- Seals one end of a gel-filled measuring tube and holds the rods that pass through it. The same piece serves both ends.
- Tube: bore 10 mm, ending at a shoulder. At the upper end the shoulder lies 6 mm deep. At the lower end it lies 17.5 mm deep, and four slots 4 mm wide run through the wall over the first 12 mm.
- Rods: a glass stem 4 mm across in the centre; two rods of 1.5 mm, 3.4 mm either side of it.
- The rods are pushed through by hand, and two of them are glass. At the lower end the piece is then pressed into the tube with its rods. At the upper end it goes over the stem and the glass rod, which stand out of the tube, and into its seat. The gel is then filled in by a needle through the third hole, and the last rod, of silver, closes that hole.
- It must hold back gel on one side and water-based samples, 5 to 80 °C, on the other.
- Needed: 16,000 a year, two per tube.

The seal has to grip glass without cracking it, at up to 80 °C, so it is soft silicone, pressed in a mould.

It is 6 mm long, the depth of the upper seat, and 10.8 mm across when free. The 10 mm bore squeezes it by 0.8 mm, which seals the outside and tightens the rubber round the rods. The holes are undersize as well: 3.8 mm for the 4 mm stem and 1.4 mm for the 1.5 mm rods. That is enough to seal, yet the rods still go in by hand.

Between centre hole and side holes 0.8 mm of rubber remains, and 1.3 mm outside them.

Both rims have a 0.5 mm chamfer to lead the bung into the tube. The holes have 0.25 mm at each end to lead the rods in. Both ends are alike, so it can't be fitted the wrong way up. The mould parts at the edge of the sealing band, which keeps flash off it.

CAD program (FreeCAD, mm):

```python
"""Bung."""

import FreeCAD as App
import Part
from FreeCAD import Vector

BUNG_SEAT = 10
BUNG_H = 6
BUNG_LEAD = 0.5
STEM_D = 4
WIRE_D = 1.5
WIRE_R = 3.4

bung = Part.makeCylinder(BUNG_SEAT / 2 + 0.4, BUNG_H)
bung = bung.makeChamfer(BUNG_LEAD, [e for e in bung.Edges if isinstance(e.Curve, Part.Circle)])
bung = bung.cut(Part.makeCylinder(STEM_D / 2 - 0.1, BUNG_H))
for x in (-WIRE_R, WIRE_R):
    bung = bung.cut(Part.makeCylinder(WIRE_D / 2 - 0.05, BUNG_H, Vector(x, 0, 0)))
bung = bung.makeChamfer(
    0.25,
    [e for e in bung.Edges if isinstance(e.Curve, Part.Circle) and e.Curve.Radius < STEM_D / 2],
)

result = bung
Part.show(result)
```
